We need a holder for the cable socket of a motorised slide. It also closes the slide's end, where a 14 mm bearing hole lies open, centred 33 mm above the deck.

Measure from the slide's end face, its centreline and the deck. The deck has M3 threads 9 mm to each side of the centreline, 4 and 13 mm from the end face. The socket has a thread M12 x 1, 6 mm long, and an 18 mm flange. It faces away from the slide, 15 mm above the deck. Seven leads of 1.1 mm arrive along the deck on one side. On that side a moving table passes 30.5 mm from the centreline, from 17 mm above the deck upward. Another slide passes over this end at 46 mm.

The plug's cable leaves 31 mm beyond the socket's seat; allow for a 30 N tug downward. Number needed: 100 a year.

The bearing hole reaches from 26 to 40 mm above the deck, so a block 40 mm high just covers it and passes 6 mm under the upper slide. On the leads' side it ends 28 mm from the centreline, 2.5 mm clear of the moving table. On the other side it runs to 38 mm.

The block is 17 mm deep, with a 24 mm square boss 6 mm high. The boss takes the socket's whole thread, which leaves the bore behind it free for the leads to turn. They enter through a 4 mm way. Seven leads fill 7 x 0.95 = 6.7 of its 12.6 mm².

Four M3 screws go down through the full height, with sunk heads. A 30 N tug acts 37 mm beyond the block's front edge. The rear pair, 13 mm behind that edge, holds it with 30 x 37 / 13 / 2 = 43 N each.

The way passes between the screw holes with only 0.8 mm on each side, so it is drilled in a jig. I mill the block from 6061 and anodise it black.

The model, in build123d:

```python
"""Connector block. It closes the lower slide's end and carries the socket on a square boss; the origin is on the deck at the bed's end, and y is up."""

from build123d import *

SLIDE_W = 56
SOCKET_D = 12
SOCKET_Z = 15
JUNCTION_W, JUNCTION_T, JUNCTION_H, JUNCTION_SINK, BOSS_W, BOSS_T, WAY_D, WAY_Z = (-SLIDE_W / 2, 38), 17, 40, 5.5, 24, 6, 4, 12
JUNCTION_SCREWS = [(x, z) for x in (-9, 9) for z in (4, 13)]
CLEAR = {3: 3.4, 4: 4.5, 5: 5.5, 6: 6.6}
SINK_D = {3: 6, 4: 8, 6: 11}
SINK = {3: 3.5, 4: 4.5, 6: 6.5}
FLIP = Rot(180, 0, 0)
TO_Y = Rot(-90, 0, 0)
TO_NEG_X = Rot(0, -90, 0)


def span(x, y, z):
    """A box between pairs of limits."""
    return Solid.make_box(x[1] - x[0], y[1] - y[0], z[1] - z[0], Plane((x[0], y[0], z[0])))


def bore(d, depth):
    """A flat-bottomed hole along -z."""
    return Solid.make_cylinder(d / 2, depth, Plane(FLIP))


def sunk(size, depth=None):
    """A through hole along -z, counterbored for a cap screw."""
    return bore(CLEAR[size], 50).fuse(bore(SINK_D[size], depth or SINK[size]))


def cut(tool, places):
    """Takes the tool out of the part that is being built, at each place."""
    add([place * tool for place in places], mode=Mode.SUBTRACT)


BOSS_Z = (SOCKET_Z - BOSS_W / 2, SOCKET_Z + BOSS_W / 2)

with BuildPart() as block:
    add(span(JUNCTION_W, (0, JUNCTION_H), (0, JUNCTION_T)))
    add(span((-BOSS_W / 2, BOSS_W / 2), BOSS_Z, (JUNCTION_T, JUNCTION_T + BOSS_T)))
    cut(bore(SOCKET_D, JUNCTION_T + BOSS_T), [Pos(0, SOCKET_Z, JUNCTION_T + BOSS_T)])
    cut(bore(WAY_D, SLIDE_W / 2), [Pos(JUNCTION_W[0], WAY_Z, JUNCTION_T / 2) * TO_NEG_X])  # for the leads
    cut(sunk(3, JUNCTION_SINK), [Pos(x, JUNCTION_H, z) * TO_Y for x, z in JUNCTION_SCREWS])

result = block.part
```
